An upright is needed for the welded steel mast inside a serving robot. Heights are measured from the top of the mast's foot.

- Foot: a 6 mm steel plate, level, with a 6 mm vent hole under the post's axis.
- Shoulder beam: 40 mm square tube with a 3 mm wall, running crosswise, its middle at 319. It is welded to the front face of this post; a front post stands on the beam's other side, 65 mm away between axes.
- Neck plate: 4 mm steel, on top. Its underside rises toward the back at 16° and crosses the post's axis at 445.8.
- Load: a loaded pan held out in front, with a guest leaning on it, gives 53 N m at each end of the beam. This pulls the rear post and presses the front one.
- A 5 mm lead is tied along one side face.
- The welded mast is powder-coated.
- Two per robot, 400 a year.

The moment becomes a pull of 53 N m / 0.065 m = 815 N. Square steel tube, 25 mm with a 2 mm wall, has about 174 mm² of section, so the direct stress is under 5 MPa. The size is thus set by joining and not by strength. Flat faces lie close against the beam without any coping, the wall takes an ordinary weld fillet, and the side gives the lead a flat bed.

S235 is cheap, and welds to the other steel pieces of the mast. The post is just sawn: square at the foot, and at 16° on top, so that it meets the sloping neck plate all round and needs no wedge. It measures 445.8 mm along its axis, and the back is about 7 mm longer than the front. It has no holes; the tube stays open at the foot, over the vent.

CAD program (build123d, mm):

```python
"""Rear post."""

from math import cos, radians, tan
from build123d import *

SIDES = (-1, 1)  # -1: the front post, 1: the rear post; the robot drives toward -y
SKIRT_WALL = 3
SKIRT_TOP = 262
CHEST_WALL = 3
COLLAR_Y = 18
COLLAR_Z = 850
COLLAR_TILT = 16
COLLAR_T = 3
DECK_T = 3
SPACER_L = 130
DECK_TOP = SKIRT_TOP - SKIRT_WALL
TOP_DECK_Z = DECK_TOP + SPACER_L
FOOT_T = 6
POST_W = 25
BEAM_W = 40
POST_WALL = 2
NECK_PLATE_T = 4
FOOT_Z = TOP_DECK_Z + DECK_T
POST_Y = (BEAM_W + POST_W) / 2
NECK_PLATE_DOWN = COLLAR_T + CHEST_WALL + NECK_PLATE_T
POST_L = {a: COLLAR_Z - NECK_PLATE_DOWN / cos(radians(COLLAR_TILT)) + (a * POST_Y - COLLAR_Y) * tan(radians(COLLAR_TILT)) - FOOT_Z - FOOT_T for a in SIDES}


def box_tube(width, wall, length):
    with BuildPart() as post:
        with BuildSketch() as section:
            RectangleRounded(width, width, 2 * wall)
            RectangleRounded(width - 2 * wall, width - 2 * wall, wall, mode=Mode.SUBTRACT)
        extrude(section.sketch, length)
    return post.part


length = POST_L[1]

with BuildPart() as upright:
    add(box_tube(POST_W, POST_WALL, length + POST_W))
    split(bisect_by=Plane(Location((0, 0, length), (COLLAR_TILT, 0, 0))), keep=Keep.BOTTOM)

result = upright.part
```
